A pasta machine's feed tray hangs on the sloping back of its two side plates. This part holds one edge of the tray.

- The plate's rim offers a flat face, 28.8 mm long down the slope (60° to the horizontal) and 3.9 mm wide, from 95.6 to 99.5 mm off the machine's middle.
- The tray has a flat lip, 0.8 mm thick, 199.4 mm wide and 18 mm long, with 3 mm chamfers on its lower corners. Above the lip, shoulders 203 mm wide must come to rest at the top of the flat face.
- The cook fits and lifts off the tray by hand, without looking closely.
- Tray and 500 g of dough lever on the lip: about 12 N outward at the top, 12 N inward at the bottom, on each side.
- Flour, damp, wiping.
- 100,000 a year, for left and right sides.

The lip needs a channel that is open toward the machine's middle and at the top. A hem of 1 mm DC01 steel does this in one strip from a progressive die. It is welded to the rim and chromed with the plate.

The channel is 1.1 mm wide, which gives the 0.8 mm lip 0.3 mm of play. Its legs are 5.5 mm long and overlap the lip by about 5 mm. The rail is 20 mm long, so it fits the flat and takes the whole lip, and its upper end carries the tray's shoulder.

The outer leg is cut back at a slant, 6 mm at its free edge. The cook lays the lip on the inner legs and slides it down under the outer ones. Both ends are cut alike, so one piece serves left and right.

Even if the 12 N acts at the free edge and only the 8 mm left there resists, bending is 12 × 5.5 / 1.33 ≈ 50 MPa, which mild steel bears.

The part in CadQuery (millimetres):

```python
"""Tray rail. The outer leg lies toward +z, the machine's middle toward -y, and x runs along the slope.

The origin is 100 mm off the machine's middle, halfway along the rail and midway between its legs.
"""

import cadquery as cq

RAIL_T = 1
RAIL_GAP = 1.1
RAIL_L = 20
RAIL_LEG = 5.5
RAIL_LEAD = 6  # the outer leg is cut back at a slant: the lip is laid on the inner legs and slides in

r_in = RAIL_GAP / 2
r_out = r_in + RAIL_T

rail = (
    cq.Workplane("YZ")
    .moveTo(-RAIL_LEG, -r_out)
    .lineTo(0, -r_out)
    .threePointArc((r_out, 0), (0, r_out))
    .lineTo(-RAIL_LEG, r_out)
    .lineTo(-RAIL_LEG, r_in)
    .lineTo(0, r_in)
    .threePointArc((r_in, 0), (0, -r_in))
    .lineTo(-RAIL_LEG, -r_in)
    .close()
    .extrude(RAIL_L / 2, both=True)
)

lead = (
    cq.Workplane("XY")
    .polyline([(RAIL_L / 2, -RAIL_LEG), (RAIL_L / 2, 0), (RAIL_L / 2 - RAIL_LEAD, -RAIL_LEG)])
    .close()
    .extrude(RAIL_GAP + RAIL_T)
)

result = rail.cut(lead).cut(lead.mirror("YZ"))
```
